- A fixed piston: a gripper jaw with a cylinder bored through it slides over this piece.
- Cylinder: 63 mm bore, honed and anodised, 6 bar on either side in turn.
- End caps: inner faces 70 mm apart, each with a recess 18 mm across and 9 mm deep round the rod. Caps and cylinder travel 53 mm past the piston.
- Rods: one from each end, 12 mm across, with an M10 x 1 stud 9.7 mm long beyond the shoulder. Both must stand on one axis.
- Each rod feeds air through a 3 mm cross hole, centred 6 mm from its shoulder. These holes must stay open. One rod's bore is plugged at its stud end, and sealant closes both studs' threads, so that no air passes through the piece from one side to the other.
- Load: 1,800 N along the axis, both ways.
- It must be possible to hold the piece while the rods are screwed tight.
- Dry air, little oil; 20 a year.

The caps leave 70 - 53 = 17 mm for the disc, so I make it 14 mm thick, with 1.5 mm to spare at each end. The rods need more thread than that. A 16 mm hub on each side brings the length to 27 mm and dips into the cap's recess at the end of the stroke.

A 12 mm pilot, 3.5 mm deep, centres each rod, since a thread alone doesn't. It ends 1 mm short of the air hole.

The disc is 62.4 mm across and never touches the cylinder. One groove takes a PTFE wear band and the other an O-ring of 3.5 mm cord, in 3 mm of depth, which squeezes it by 14 per cent.

Brass turns quickly and holds the fine thread: 1,800 N over about π x 10 x 7.7 / 2 = 121 mm² is 15 MPa. The piece is turned and parted off, then finished from the other end. Two 4 mm holes take a pin spanner.

CAD program (FreeCAD, mm):

```python
"""Piston. A pilot bore at each end centres it on the rods; only its wear band and its seal touch the cylinder."""

import math
import FreeCAD as App
import Part
from FreeCAD import Vector

LEAD = 0.5  # chamfer at each bore, seat and shaft end
BORE = 63
PISTON_T = 14
PISTON_HUB = (16, 6.5)
PISTON_PLAY = 0.6
PISTON_L = PISTON_T + 2 * PISTON_HUB[1]
PISTON_GROOVE = (57, 4.15)
BAND_GROOVE = (60, 4.15)
PISTON_GROOVE_AT = 3.1
SPANNER_R = 20
ROD_D = 12
ROD_THREAD = 10
ROD_PILOT = 3.5
POINT = math.tan(math.radians(20))  # a 140 degree drill


def drilled(d, depth, mouth):
    down = Vector(0, 0, -1)
    hole = Part.makeCylinder(d / 2, depth, mouth, down)
    return hole.fuse(Part.makeCone(d / 2, 0, POINT * d / 2, mouth + down * depth, down))


def polar(r, angle):
    return r * math.cos(math.radians(angle)), r * math.sin(math.radians(angle))


def ring_of(d, angles, z):
    return [Vector(*polar(d / 2, a), z) for a in angles]


def turned(profile):
    """The solid that the half section (radius, z) sweeps about z."""
    points = [Vector(r, 0, z) for r, z in profile]
    face = Part.Face(Part.makePolygon(points + points[:1]))
    return face.revolve(Vector(0, 0, 0), Vector(0, 0, 1), 360)


def groove(r, size, middle):
    """The corners of a groove (root diameter, width) in a face at radius r, in rising z."""
    return [(r, middle - size[1] / 2), (size[0] / 2, middle - size[1] / 2), (size[0] / 2, middle + size[1] / 2), (r, middle + size[1] / 2)]


def far(end, length):
    """The same end of a profile at the far side."""
    return [(r, length - z) for r, z in end[::-1]]


PISTON_R = (BORE - PISTON_PLAY) / 2
PISTON_END = [(ROD_THREAD / 2, ROD_PILOT), (ROD_D / 2, ROD_PILOT), (ROD_D / 2, LEAD), (ROD_D / 2 + LEAD, 0), (PISTON_HUB[0] / 2, 0), (PISTON_HUB[0] / 2, PISTON_HUB[1]),
              (PISTON_R - LEAD, PISTON_HUB[1]), (PISTON_R, PISTON_HUB[1] + LEAD)]
BAND_Z, PISTON_RING_Z = PISTON_L / 2 - PISTON_GROOVE_AT, PISTON_L / 2 + PISTON_GROOVE_AT
PISTON_PROFILE = PISTON_END + groove(PISTON_R, BAND_GROOVE, BAND_Z) + groove(PISTON_R, PISTON_GROOVE, PISTON_RING_Z) + far(PISTON_END, PISTON_L)
PISTON_HOLES = [drilled(4, 5, mouth) for mouth in ring_of(2 * SPANNER_R, (0, 180), PISTON_L - PISTON_HUB[1])]

part = turned(PISTON_PROFILE)
for hole in PISTON_HOLES:
    part = part.cut(hole)

result = part
Part.show(result)
```
